Operators swing the steel lever of a press brake punch holder many times a shift. This part is what the hand holds. Distances are in mm from the lever's axis.
- Lever: 14 wide, 4 thick, with a round end at 88. At 47 it is cranked forward by 13, at 35°, with inside bend radii of 8.
- Hand: up to 150 N at 75 in normal use, 300 N at worst, in both directions. The part must not slip off.
- A fixed stop pin reaches out to 26.5 and must meet bare steel.
- A folding stop meets the lever's edge at 38, with up to 590 N after a hard pull.
- The ram's jaw passes about 5.5 behind the bare lever.
- Oily hands, scale.
- 1,500 a year.

A 4 mm sheet edge is hard on a hand that pulls 150 N all day, so the lever gets a soft cover. PVC is moulded straight onto it, which needs no glue or screw. The cover closes round the lever's end and follows the crank, and the two bends keep it from sliding off.

It starts at 30 mm, 3.5 mm beyond the reach of the stop pin, and ends at 90 mm. The section is 18 x 7 mm. That puts 1.5 mm on the lever's faces and 2 mm on its edges and end, an even wall that fills and cools evenly. The long edges are rounded to 3 mm for the hand; at the lever's corners 1.2 mm of PVC remains.

The 1.5 mm at the back leaves about 4 mm to the ram's jaw.

The folding stop strikes the cover's edge. A hard pull may dent the PVC there, but the steel lies only 2 mm beneath and takes the force.

The model, in build123d:

```python
"""Grip."""

from math import cos, radians, tan
from build123d import *

SQUARE_AF = 9.5
NOTCHES, NOTCH_PLAY = 24, 0.05  # the serrated hub takes the square every 15 degrees, which times the lever
LEVER_T, LEVER_W, LEVER_L, HUB_D, NECK_R = 4, 14, 88, 23, 15
CRANK_AT, CRANK_RISE, CRANK_ANGLE, CRANK_R = 47, 13, 35, 8  # the crank lifts the grip over the ram's bevelled jaw
GRIP_FROM, GRIP_W, GRIP_T, GRIP_R = 30, 18, 7, 3


def crank_line():
    """The middle of the lever's thickness, seen from the side."""
    mid, run = LEVER_T / 2, CRANK_RISE / tan(radians(CRANK_ANGLE))
    with BuildLine(Plane.YZ) as line:
        FilletPolyline((-LEVER_L, mid), (CRANK_AT, mid), (CRANK_AT + run, mid + CRANK_RISE),
                       (2 * LEVER_L, mid + CRANK_RISE), radius=CRANK_R + mid)
    return line.wire()


def cranked(thickness):
    """A slab that follows the lever's crank."""
    path = crank_line()
    with BuildPart() as slab:
        with BuildSketch(Plane(path @ 0, x_dir=(1, 0, 0), z_dir=path % 0)):
            Rectangle(2 * HUB_D, thickness)
        sweep(path=path)
    return slab.part


def serration():
    """The corners of the hub's hole: notches and teeth in turn."""
    step, flat = 180 / NOTCHES, (SQUARE_AF + NOTCH_PLAY) / 2
    return [tuple(Vector(flat / cos(radians(45 - k % 2 * step)), 0).rotate(Axis.Z, k * step))[:2] for k in range(2 * NOTCHES)]


def lever_face(length):
    with BuildSketch() as face:
        Circle(HUB_D / 2)
        with Locations((0, length / 2)):
            SlotOverall(length, LEVER_W, rotation=90)
        fillet(vertices().filter_by_position(Axis.Y, 1, HUB_D), NECK_R)
        Polygon(*serration(), align=None, mode=Mode.SUBTRACT)
    return face.sketch


def make_lever():
    with BuildPart() as lever:
        add(lever_face(LEVER_L))
        extrude(amount=CRANK_RISE + LEVER_T)
        add(cranked(LEVER_T), mode=Mode.INTERSECT)
    return lever.part


with BuildPart() as grip:
    with BuildSketch():
        with BuildLine():
            tip = CenterArc((0, LEVER_L - LEVER_W / 2), GRIP_W / 2, 0, 180)
            Polyline(tip @ 1, (-GRIP_W / 2, GRIP_FROM), (GRIP_W / 2, GRIP_FROM), tip @ 0)
        make_face()
    extrude(amount=CRANK_RISE + GRIP_T, both=True)
    add(cranked(GRIP_T), mode=Mode.INTERSECT)
    flanks = [f for f in faces() if abs(f.normal_at().Z) < 0.01 and f.center().Y > GRIP_FROM + 1]
    fillet([e for f in flanks for e in f.edges() if abs((e % 0.5).Z) < 0.99], GRIP_R)
    add(make_lever(), mode=Mode.SUBTRACT)

result = grip.part
```
